This housing carries the hollow spindle on which a water cannon's nozzle tilts. Measure along the spindle from the inlet face, and angles from the worm's side, counter-clockwise as seen from the far end.

- Inlet: a 146 mm pipe flange, four M8 on a 128 mm circle, the first at −17°. A 110 mm seal ring with a 115 × 3 mm collar enters here; the groove round it that gathers leaks lies at 13 mm.
- Two 6817 bearings (110 × 13) start at 32 and 89 mm, with a worm wheel between.
- The worm crosses at 58 mm, 67 mm off axis, in 35 mm bearings. A gear case seats 70 mm from the middle on the −90° side, a cap 56 mm on the other, each with a 35 × 2 mm O-ring and four M5 on a 40 mm square.
- The spindle's flange turns at 109 mm. Its 8 mm pin, on a 128 mm circle, reaches back to 102.5 mm and must stop at −111° and −31°.

Bearings bring 5.2 kN radially and 5 kN axially, the worm 2.9 kN. Outdoors, wet. 60 a year.

A round body with a boss across its side wastes much metal if cut from solid, and 60 a year won't repay a die. I cast it in A356, in sand round one core, with 1° of draft each way from the boss's middle.

One 110 mm bore runs from the inlet to a lip at 102 mm. Both bearings and the wheel go in from that end, and the lip stops the far bearing. The waist is 128 mm, which leaves a 9 mm wall; rims of 146 mm give room for the M8 threads and the stop.

The worm's bore, 35.02 mm, comes within 49.5 mm of the axis. It breaks into the main bore, and there the worm meets its wheel. The boss is about 52 mm square at its ends, and the waist is filled out to it.

For the stop I mill a curved groove, 9 mm wide and 6 deep. Its end centres are 79.1° apart, which gives the 8 mm pin its 80°. A 3 mm weep hole near the inlet shows a leaking seal.

Two M6 grease-plug holes open between the bearings, 48 and 76 mm from the inlet. At 40 mm the first would meet the near bearing's outer ring, which covers 32 to 45 mm, and pass no grease. At 48 mm its near edge lies at 45 mm, just past the ring.

CAD program (CadQuery, mm):

```python
"""Swivel housing. z runs along the spindle, with the inlet face at z = 14; the worm's side is +x."""

import math
import cadquery as cq

PITCH = {3: 0.5, 4: 0.7, 5: 0.8, 6: 1, 8: 1.25, 10: 1.5, 12: 1.75, 16: 2}
BEARINGS = {"7202": (15, 22.6, 35, 11), "6204": (20, 28.6, 47, 14), "6205": (25, 33.6, 52, 15),
            "6207": (35, 47, 72, 17), "6817": (85, 94, 110, 13)}  # bore, inner ring, outside, width
SLIP = 0.2
H7 = 0.02
PAN_X = -217
TILT_X = -400
TILT_Z = 722
ELEVATION, WORM_LEAN = 35, 21
TILT_RANGE = [ELEVATION - 90, ELEVATION - 10]
NECK_TOP = 932
NECK_SLOPE = math.degrees(math.atan2(NECK_TOP - TILT_Z, PAN_X - TILT_X))
FLANGE_D, FLANGE_PCD, WAIST_D, WAIST = 146, 128, 128, (45, 99)
BODY_Z = (14, 122)
INLET_CLOCK = round(NECK_SLOPE) - WORM_LEAN - 45  # the angle of the inlet's first bolt
SEAT_D = 110
SWIVEL_BEARINGS = (46, 103)
NOSE_RINGS = (22, 32)
SEAL_COLLAR = (115, 3)
SHOULDER_D = 92
WEEP_Z = sum(NOSE_RINGS) / 2
WEEP_D = 3
LIMIT_PIN = (8, 18)
LIMIT_GROOVE = (9, 6)
WORM_X, WORM_Z, WORM_BOSS, WORM_ENDS, PAD_SCREWS = 67, 72, 52, (-65, 55), 40
TILT_CLOCK = -ELEVATION - WORM_LEAN
WORM_SHIM, WORM_PLAY = (35, 25, 1), 0.05  # DIN 988, picked from 0.8 to 1.2 at assembly for this end play
PAD_REBATE = (40.4, 1.6)
CASE_PILOT_L = 5
PADS = (WORM_ENDS[0] - CASE_PILOT_L, WORM_ENDS[1] + WORM_SHIM[2] + WORM_PLAY)
WEB = (-70, 48)  # between these angles the waist is filled out to the worm's boss
GREASE_Z = (62, 90)  # between the bearings, whose outer rings would shut the holes
GREASE_WAY, NIPPLE_WAY = 228, 80


def turned(profile):
    """Revolves a half section, given as (diameter, z), about Z."""
    return cq.Workplane("XZ").polyline([(d / 2, z) for d, z in profile]).close().revolve(360, (0, 0, 0), (0, 1, 0))


def tapped(spots, d, depth):
    """Blind tapped holes, drilled three pitches deeper than their thread."""
    thread = spots.circle(d / 2).extrude(depth)
    core = spots.circle(round(d - PITCH[d], 1) / 2).extrude(depth + 3 * PITCH[d])
    return thread.union(core)


def radial_hole(d, z, degrees):
    """A hole from the spindle's axis outwards."""
    return cq.Workplane("YZ", origin=(0, 0, z)).circle(d / 2).extrude(FLANGE_D).rotate((0, 0, 0), (0, 0, 1), degrees)


def polar(r, degrees):
    return r * math.cos(math.radians(degrees)), r * math.sin(math.radians(degrees))


def rounded_square(side, radius):
    return cq.Sketch().rect(side, side).vertices().fillet(radius)


def swivel_casting():
    """The solid housing; the worm's boss has a degree of draft each way."""
    (foot, top), middle = BODY_Z, WORM_BOSS + 2.5
    casting = turned([(0, foot), (FLANGE_D - 2, foot), (FLANGE_D, foot + 1), (FLANGE_D, WAIST[0] - 4), (WAIST_D, WAIST[0]), (WAIST_D, WAIST[1]),
                      (FLANGE_D, WAIST[1] + 4), (FLANGE_D, top - 1), (FLANGE_D - 2, top), (0, top)])
    for y in PADS:
        draft = abs(y) * math.tan(math.radians(1))
        end = rounded_square(middle - 2 * draft, 6 - draft).moved(cq.Location(cq.Vector(0, 0, -y)))
        boss = cq.Workplane("XZ", origin=(WORM_X, 0, WORM_Z)).placeSketch(rounded_square(middle, 6), end).loft()
        casting = casting.union(boss)
    web = (
        cq.Workplane("XY", origin=(0, 0, WAIST[0] - 4))
        .cylinder(WAIST[1] - WAIST[0] + 8, FLANGE_D / 2, angle=WEB[1] - WEB[0], centered=(True, True, False))
        .rotate((0, 0, 0), (0, 0, 1), WEB[0])
    )
    return casting.union(web)


def limit_arc(clock, travel):
    """The angles of the round ends of the groove in which the spindle's limit pin runs."""
    play = math.degrees((LIMIT_GROOVE[0] - LIMIT_PIN[0]) / FLANGE_PCD)
    return clock + travel[0] + play, clock + travel[1] - play


arc = limit_arc(TILT_CLOCK, TILT_RANGE)

(foot, top), (collar, deep), lip = BODY_Z, SEAL_COLLAR, SWIVEL_BEARINGS[1] + BEARINGS["6817"][3]
bore = turned([(0, foot), (collar + SLIP, foot), (collar + SLIP, foot + deep), (SEAT_D + 1, foot + deep), (SEAT_D, foot + deep + 0.5),
               (SEAT_D, lip), (103, lip), (103, lip + 1), (SHOULDER_D, lip + 1), (SHOULDER_D, top - 0.8), (SHOULDER_D + 1.2, top), (0, top)])
housing = swivel_casting().cut(bore)

inner, outer = (FLANGE_PCD - LIMIT_GROOVE[0]) / 2, (FLANGE_PCD + LIMIT_GROOVE[0]) / 2
groove = (
    cq.Workplane("XY", origin=(0, 0, top))
    .moveTo(*polar(outer, arc[0]))
    .threePointArc(polar(outer, sum(arc) / 2), polar(outer, arc[1]))
    .tangentArcPoint(polar(inner, arc[1]), relative=False)
    .threePointArc(polar(inner, sum(arc) / 2), polar(inner, arc[0]))
    .tangentArcPoint(polar(outer, arc[0]), relative=False)
    .close()
    .extrude(-LIMIT_GROOVE[1])
)
housing = housing.cut(groove)

worm_bore = (
    cq.Workplane("XZ", origin=(WORM_X, PADS[1], WORM_Z))
    .circle((BEARINGS["7202"][2] + H7) / 2)
    .extrude(PADS[1] - PADS[0])
)
housing = housing.cut(worm_bore)
for plane, y in zip(("ZX", "XZ"), PADS):
    pad = cq.Workplane(plane, origin=(WORM_X, y, WORM_Z))
    housing = housing.cut(pad.circle(PAD_REBATE[0] / 2).extrude(PAD_REBATE[1]))
    housing = housing.cut(tapped(pad.rarray(PAD_SCREWS, PAD_SCREWS, 2, 2), 5, 11))

inlet_bolts = cq.Workplane("XY", origin=(0, 0, foot)).polarArray(FLANGE_PCD / 2, INLET_CLOCK, 360, 4)
housing = housing.cut(tapped(inlet_bolts, 8, 16))

for z in GREASE_Z:
    housing = housing.cut(radial_hole(6, z, GREASE_WAY))
housing = housing.cut(radial_hole(6, WORM_Z, NIPPLE_WAY))
housing = housing.cut(radial_hole(WEEP_D, WEEP_Z, 180))

result = housing
```
